Right side plate of a bench welding positioner, whose tilting head hangs between two uprights. Distances run rearward and up from the tilt axis.

- Stand on a 60 mm square steel tube, its top 269 mm below the axis.
- Seat a pivot boss with a 66.7 mm spigot on the axis. Level, it brings 2.1 kN down, 17 mm inboard of the plate's middle.
- Meet three 20 mm tie rods, tapped M8, at (-65, -243), (83, -243) and (-19, -84).
- Guide a 16 mm clamp sleeve at 67 mm radius, from straight up through the rear to 45 degrees below horizontal, and stop it there.
- Take a 40 mm lining disc inside and a 30 mm washer outside, squeezed with 14 kN to hold 300 N m.
- Above the axis, stay within 112 mm of it: table nuts swing past.
- Indoors, with spatter. 1,000 a year; the shop tumbles short parts only.

The head bends this plate sideways with 2.1 kN × 0.017 m = 36 N m, and the clamp needs a flat track. Both suit 4 mm S355, laser-cut, with a 25 mm flange folded along each side. The flanges stiffen the plate and stop 19 mm below the axis, at relief slots.

The arc slot is 16.5 mm wide, 0.25 mm clear of the sleeve on each side, and its round ends are the tilt stops. The plate rises 88 mm above the axis because the lining disc reaches 87 mm. A square rear corner would stand √(101² + 88²) = 134 mm out, in the way of the table nuts, so the top corners have a 65 mm radius.

The lower rod holes lie 5.5 mm from the bends. They are therefore drilled after folding, and the third along with them; all are 9 mm wide. Paint is kept off the clamp track so that the lining grips steel. At 357 mm tall the plate is dressed by hand, with open edges broken by 0.2 mm.

CAD program (CadQuery, mm):

```python
"""Right upright. y runs rearward and z up from the bench; the tilt axis lies at y = -3, z = 335."""

from math import cos, degrees, radians, sin, sqrt
import cadquery as cq

FOOT = 60
PAD_T = 6
DECK = PAD_T + FOOT
SIDE_T = 4
SIDE_W = 184
SIDE_Y = 6
SIDE_TOP = 423
SIDE_R = 65
FLANGE = 25
FLANGE_TOP = 316
ROD_Z = 92
ROD_SPAN = 148
RODS = [(SIDE_Y - ROD_SPAN / 2, ROD_Z), (SIDE_Y + ROD_SPAN / 2, ROD_Z), (-22, 251)]
EDGE_BREAK = 0.2  # the plate is too long to tumble: its open edges are dressed by hand
PIVOT_Y, PIVOT_Z, TILT = -3, 335, 135
ARC_R = 67
ARC_W = 16.5
BOSS_SPIGOT = 67
SLEEVE_D = 16


def flange(root, way, width, reach, t):
    """A square bend of inner radius t that starts at root on the outer skin, and its leg."""
    s = sqrt(0.5)
    return (
        cq.Workplane(cq.Plane(origin=root, xDir=(0, way, 0), normal=(0, 0, way)))
        .moveTo(0, 0)
        .threePointArc((2 * t * s, 2 * t * (1 - s)), (2 * t, 2 * t))
        .lineTo(2 * t, reach)
        .lineTo(t, reach)
        .lineTo(t, 2 * t)
        .threePointArc((t * s, 2 * t - t * s), (0, t))
        .close()
        .extrude(width / 2, both=True)
    )


def upright():
    """The flanged plate; its outer face lies on x = 0."""
    bend = 2 * SIDE_T
    sides = [SIDE_Y - SIDE_W / 2, SIDE_Y + SIDE_W / 2]
    relief_z = FLANGE_TOP + SIDE_T / 2
    body = (
        cq.Workplane("YZ")
        .center(SIDE_Y, (DECK + SIDE_TOP) / 2)
        .rect(SIDE_W, SIDE_TOP - DECK)
        .extrude(-SIDE_T)
        .edges("|X and >Z")
        .fillet(SIDE_R)
    )
    corners = (
        cq.Workplane("YZ")
        .pushPoints([(y, relief_z - FLANGE_TOP / 2) for y in sides])
        .rect(2 * bend, FLANGE_TOP)
        .extrude(SIDE_T, both=True)
    )
    # bend relief
    relief = (
        cq.Workplane("YZ")
        .pushPoints([(y, relief_z) for y in sides])
        .slot2D(2 * bend + 2 + SIDE_T, SIDE_T)
        .extrude(SIDE_T, both=True)
    )
    pivot = (
        cq.Workplane("YZ")
        .center(PIVOT_Y, PIVOT_Z)
        .circle(BOSS_SPIGOT / 2)
        .extrude(SIDE_T, both=True)
    )
    rods = cq.Workplane("YZ").pushPoints(RODS).circle(4.5).extrude(SIDE_T, both=True)
    body = body.cut(corners).cut(relief).cut(pivot).cut(rods)
    for way in (-1, 1):
        root = (0, SIDE_Y + way * (SIDE_W / 2 - bend), (DECK + FLANGE_TOP) / 2)
        body = body.union(flange(root, way, FLANGE_TOP - DECK, FLANGE, SIDE_T))
    return body


def right_plate():
    play = degrees((ARC_W - SLEEVE_D - 0.2) / 2 / ARC_R)
    start, end = 90 - TILT + play, 90 - play
    middle = (start + end) / 2
    inner, outer = ARC_R - ARC_W / 2, ARC_R + ARC_W / 2

    def at(r, angle):
        a = radians(angle)
        return (PIVOT_Y + r * cos(a), PIVOT_Z + r * sin(a))

    slot = (
        cq.Workplane("YZ")
        .moveTo(*at(outer, start))
        .threePointArc(at(outer, middle), at(outer, end))
        .tangentArcPoint(at(inner, end), relative=False)
        .threePointArc(at(inner, middle), at(inner, start))
        .tangentArcPoint(at(outer, start), relative=False)
        .close()
        .extrude(SIDE_T, both=True)
    )
    return upright().cut(slot)


def is_free(e):
    return e.BoundingBox().zmax > PIVOT_Z or abs(e.Center().x) > FLANGE - 1


plate = right_plate()

result = (
    plate.edges()
    .filter(lambda e: is_free(e) and e.Length() > FLANGE and not e.IsClosed())
    .chamfer(EDGE_BREAK)
)
```
